Datum: the skid's axis, y along it, z up the leg.
- Joins a drone's landing leg to its skid.
- Leg: carbon tube, 25 mm outside, ending at z = 22.
- Skid: carbon tube, 18 mm outside, square to the leg. It runs through without a break and must be replaceable.
- A separate cap closes round the skid from below.
- The leg leans 20° from upright. A hard landing pushes up with 2,100 N at the skid: 1,970 N along the leg and 718 N across it.
- The ground lies 16 mm below the skid's axis.
- Wet grass, grit, salt.
- Needed: 200 a year.

Two tubes have to be held in different ways: the leg for good, the skid so that it can be changed. The body is milled from 6061-T6 and anodised.

Upward, an octagon 29 mm across flats takes the leg in a 50 mm deep bore. The bore is 25.2 mm, which leaves 0.1 mm for glue round the tube, and a 4.1 mm cross hole at z = 58 takes rivets as a second hold. The wall is 1.9 mm. Even if its mouth carried the whole 718 N × 72 mm = 52 N m, that is 40 MPa.

Between the leg's end and the skid 13 mm of solid metal takes the push along the leg.

Below, a saddle of 32 x 40 mm lies over half of the skid. Its face stands 0.3 mm off the axis, so the cap's four M3 screws grip the tube before the faces meet.

The part in CadQuery (millimetres):

```python
"""Tee. Origin on the skid's axis."""

import math

import cadquery as cq

SIDES = (-1, 1)
RIVET_HOLE = 4.1
BREAK = 0.5
TUBE_BOND = 0.1
CLAMP_GAP = 0.3
LEG_D = 25
SKID_D = 18
TEE_AF, TEE_H, TEE_SEAT, TEE_RIVET, TEE_HOLE = 29, 72, 22, 58, (42, 3)
SADDLE, SADDLE_H, SADDLE_SCREW, SADDLE_THREAD = (32, 40), 14, (12.6, 14), 9


def mirrored(x, y):
    return [(i * x, j * y) for i in SIDES for j in SIDES]


def octagon(across, z, height):
    return (
        cq.Workplane("XY", origin=(0, 0, z))
        .rect(across, across)
        .extrude(height)
        .edges("|Z")
        .chamfer(across / (2 + math.sqrt(2)))
    )


tee = (
    cq.Workplane("XY", origin=(0, 0, CLAMP_GAP))
    .rect(*SADDLE)
    .extrude(SADDLE_H - CLAMP_GAP)
    .edges("|Z")
    .fillet(3)
    .union(octagon(TEE_AF, SADDLE_H, TEE_H - SADDLE_H))
    .faces(">Z")
    .workplane(origin=(0, 0, TEE_H))
    .cskHole(LEG_D + 2 * TUBE_BOND, LEG_D + 2 * (TUBE_BOND + BREAK), 90, depth=TEE_H - TEE_SEAT)
)

for z, d in ((0, SKID_D), (TEE_RIVET, RIVET_HOLE), TEE_HOLE):
    tee = tee.cut(cq.Workplane("XZ").center(0, z).circle(d / 2).extrude(SADDLE[1], both=True))

tee = tee.cut(
    cq.Workplane("XY").pushPoints(mirrored(*SADDLE_SCREW)).circle(1.5).extrude(SADDLE_THREAD)  # M3
)

result = tee
```
